A nylon shin has to be driven by a steel knee shaft and come off with one screw. Design the piece between them.

Measure outward from the face of the knee bearing's inner ring, which is 10.6 mm outside; the outer ring must not be touched. The bearing lies in a 16 mm bore whose mouth is at 4.6 mm. The shaft is 7.96 mm round with two flats 5.96 mm apart and ends at 20.6 mm, with an M4 thread in its end. The shin's inner face is at 7.1 mm, and its square socket, 11.2 mm wide, goes 14 mm deep to a recess for a 12 mm washer.

The knee gives 0.74 N m at its peak. A sideways load on the foot also tilts the piece with up to 6.9 N m. Six a year.

Nylon would creep under a clamped screw, so the clamping force must run through metal from end to end. I make the hub of 7075 and let it end at 21.1 mm, half a millimetre beyond the shaft. The washer then presses the hub against the bearing's inner ring and never bottoms on the shaft.

At the bearing, a 10.4 mm nose, 0.6 mm long, touches the inner ring only. A 15 mm collar follows, with 0.5 mm all round in the housing's bore, and gives the shin a shoulder. The 11 mm square carries the torque and is bonded into the socket with 0.1 mm on each side.

The hub is turned and drilled, and the square is milled. The 8 mm bore is broached with flats 6 mm apart, so it slides onto the shaft by hand. The square's thinnest wall, beside the round of the bore, is 1.5 mm.

The part in CadQuery (millimetres):

```python
"""Shin hub. A square that is bonded into the shin, and a collar that bears on the knee's bearing; the shin's screw clamps it from end to end.
z = 0 is the collar's shoulder against the shin, 7.1 mm out from the bearing's inner ring; z points back toward the bearing."""

import cadquery as cq

B688 = (8, 16, 5)
SHAFT_FLATS = 6
KNEE_WALL_Y = -12
HUB_Y = -23
HUB_SQUARE = 11
HUB_L = 14


def lathe(outside):
    """A solid round piece, from a list of (diameter, height) that runs upward."""
    points = [(0, outside[0][1]), *[(d / 2, z) for d, z in outside], (0, outside[-1][1])]
    return cq.Workplane("XZ").polyline(points).close().revolve(360, (0, 0), (0, 1))


BEARING_FLANGE = 1.1
KNEE_FLANGE_Y = KNEE_WALL_Y + BEARING_FLANGE
HUB_NOSE = KNEE_FLANGE_Y - B688[2]
HUB_COLLAR = [(15, 0), (15, HUB_NOSE - HUB_Y - 0.6), (10.4, HUB_NOSE - HUB_Y - 0.6), (10.4, HUB_NOSE - HUB_Y)]

square = cq.Workplane("XY").rect(HUB_SQUARE, HUB_SQUARE).extrude(-HUB_L).edges("|Z").fillet(1)
bore = (
    cq.Workplane("XY")
    .circle(B688[0] / 2)
    .extrude(HUB_L, both=True)
    .intersect(cq.Workplane("XY").box(2 * B688[0], SHAFT_FLATS, 2 * HUB_L))
)
hub = lathe(HUB_COLLAR).union(square).cut(bore)

result = hub
```
